One sliding part must work all four contact bridges of a small 380 V motor contactor. A magnet draws it 3.1 mm left, a million times; 200,000 parts a year.

Datum: mid-height of the contactor, on its centreline and back plane; x right, y up, z forward. Positions are with contacts open.

- **Guideway:** y ±4.9, z = 44.5 to 51.9, x ±20.4.
- **Bridges:** 0.8 mm thick, waist 4.1 mm (z) x 9.6 mm (y), wider beyond. Left faces at x = -15.4, -6.8, 1.8 and 10.4, z = 48.2. They land after 2 mm.
- **Springs:** one right of each bridge, 3.4 mm outside, 2.8 mm inside, 4 mm long, up to 2.5 N closed.
- **Armature:** back at x = 17.8, front at z = 28.5. Its T-slot, centred on y = 0, has a neck 3.2 mm wide and 1 mm deep, then a head 5.6 x 1.4 mm. It must settle flat by itself. Pull at z = 23. The passage to it is x = 12.1 to 20.2, y ±3.6.
- **Indicator:** visible in a front window, x = 2.4 to 12.2, y ±3, face at z = 57.

Poles need 10 mm creepage between them. Cabinet air, -5 to 40 °C.

The carrier has to slide freely for a million cycles while insulating four poles. I mould it in flame-retardant PBT with 30% glass: PBT takes up little water, so the 0.1 mm play per side in the guideway lasts.

The bar is 9.6 x 7.2 mm. Each bridge sits in a window 4.8 mm long, the bridge's 0.8 plus the spring's 4. The left ledge holds the bridge until it lands; the last 1.1 mm of travel, less guide play, then lifts the ledge away and leaves the spring pressing. A tapered pip locates each spring's other end.

Grooves 1.7 mm deep in the webs between poles lengthen the surface path. Creepage is still to be measured.

An arm 4 mm thick reaches back to the armature and thins to 1.6 mm beside it. Its T-key is 3 mm long, plus a 1 mm lead-in. The key's 1.2 mm head has 0.2 mm play along the stroke in the 1.4 mm slot, so the armature can tilt and seat flat.

A stub ends 0.5 mm below the front face to show the position. The mould parts on the middle plane, so windows, grooves and arm all draw along y.

CAD program (CadQuery, mm):

```python
"""Contact carrier."""

import math

import cadquery as cq

WIDTH = 45
DEPTH = 57
SIDE = WIDTH / 2
WALL = 1.5
RIB = 1.2
PLAY = 0.2
DRAFT = 0.6
TAB_T = 1
RECESS_X = SIDE - TAB_T - PLAY / 2
LINING_X = RECESS_X - TAB_T
PITCH = 8.6
BAYS = [PITCH * i for i in range(-2, 3)]
POLES = BAYS[:4]
STRAP_T = 1.6
STROKE, OVERTRAVEL = 3.1, 1.1  # the play of the guides takes up to 0.25 of the overtravel
BLADE_X = -3
TIP_Z = 48.2
TIP_T = 0.6
BRIDGE_T = 0.8
WAIST = 4.1
PIP_D = 2.2
BRIDGE_X = BLADE_X + STRAP_T + 2 * TIP_T + STROKE - OVERTRAVEL
SPRING_L = 4
GROOVE_W, GROOVE_DEPTH = 1.6, 1.7  # for 10 mm of creepage from pole to pole on the carrier
CARRIER_Y, CARRIER_H, ARM_Y, ARM_T = 4.8, 7.2, 3.4, 4
STUB_X, STUB_W, STUB_H = 9.1, 1.8, 4.8
MAGNET_Z = 23
CORE_X = -19.9
STACK = 11
YOKE = 5.5
LEG = 11.8
POLE_X = CORE_X + YOKE + LEG
ARMATURE_X = POLE_X + STROKE + LEG + YOKE
CORE_FRONT = MAGNET_Z + STACK / 2
KEY_LIP = 1
KEY_T = 1.2
KEY_NECK = 2.4
KEY_HEAD = 4.8
KEY_H = 3
ARM_X = ARMATURE_X - ARM_T / 2


def span(middle, size):
    return middle - size / 2, middle + size / 2


def block(x0, x1, z0, z1, depth):
    """A block on the XZ plane whose sides are drafted inward."""
    return (
        cq.Workplane("XZ")
        .center((x0 + x1) / 2, (z0 + z1) / 2)
        .rect(x1 - x0, z1 - z0)
        .extrude(depth, taper=DRAFT)
    )


def pockets(points, width, height, floor=0):
    """Pockets of the given size at their floor, drafted outward to the mouth."""
    spread = 2 * CARRIER_Y * math.tan(math.radians(DRAFT))
    return (
        cq.Workplane("ZX", origin=(0, -floor - CARRIER_Y, 0))
        .pushPoints([(z, x) for x, z in points])
        .rect(height + spread, width + spread)
        .extrude(CARRIER_Y, taper=DRAFT)
    )


rear, front = span(TIP_Z, CARRIER_H)
left, right = POLES[0] + BRIDGE_X - RIB, LINING_X - PLAY
stub_left, stub_right = span(STUB_X, STUB_W)
window = BRIDGE_T + SPRING_L
webs = [(x + BRIDGE_X + (PITCH + window) / 2, TIP_Z) for x in POLES]
plate, shoulder, end = ARMATURE_X + 2 * PLAY, CORE_FRONT + 3 * PLAY, MAGNET_Z - KEY_H

bar = block(left, right, rear, front, CARRIER_Y)
arm = block(ARM_X, ARM_X + ARM_T, shoulder, rear + 0.5, ARM_Y).union(
    block(plate, ARM_X + ARM_T, end, rear + 0.5, ARM_Y)
)
gusset = stub_right + 2 - stub_left
stub = block(stub_left, stub_right, front - 0.5, DEPTH - 0.5, STUB_H / 2).union(
    cq.Workplane("XZ")
    .moveTo(stub_left, front - 0.5)
    .lineTo(stub_left + gusset, front - 0.5)
    .lineTo(stub_left, front - 0.5 + gusset)
    .close()
    .extrude(STUB_H / 2, taper=DRAFT)
)

windows = pockets([(x + BRIDGE_X + window / 2, TIP_Z) for x in POLES], window, WAIST + 2 * PLAY)
arm_core = pockets(
    [(ARM_X + ARM_T / 2, (CORE_FRONT + rear) / 2)], RIB, rear - CORE_FRONT - 2 * WALL, WALL / 2
)
web_cores = pockets(webs, GROOVE_W - PLAY, WAIST, WALL / 2)
grooves = pockets(webs[:-1], GROOVE_W, CARRIER_H, CARRIER_Y - GROOVE_DEPTH)

carrier = (
    bar.union(arm)
    .union(stub)
    .cut(windows)
    .cut(arm_core)
    .cut(web_cores)
    .cut(grooves)
    .mirror("XZ", union=True)
)

# Pips for the contact springs
for x in POLES:
    pip = cq.Solid.makeCone(
        PIP_D / 2 + 0.2,
        PIP_D / 2 - 0.2,
        0.8,
        cq.Vector(x + BRIDGE_X + window + 0.4, 0, TIP_Z),
        cq.Vector(-1, 0, 0),
    )
    carrier = carrier.union(cq.Workplane(obj=pip))

# A short, loose T-key on the magnet's axis lets the armature settle flat on the core
key_origin = (ARMATURE_X - KEY_LIP - KEY_T, 0, MAGNET_Z - KEY_H / 2)
for length, width in ((KEY_T, KEY_HEAD), (KEY_T + KEY_LIP + WALL, KEY_NECK)):
    key = (
        cq.Workplane("XY", origin=key_origin)
        .center(length / 2, 0)
        .rect(length, width)
        .extrude(KEY_H)
    )
    lead_in = (
        cq.Workplane("YX", origin=key_origin)
        .center(0, length / 2)
        .rect(width, length)
        .extrude(1, taper=20)
    )
    carrier = carrier.union(key).union(lead_in)

result = carrier
```
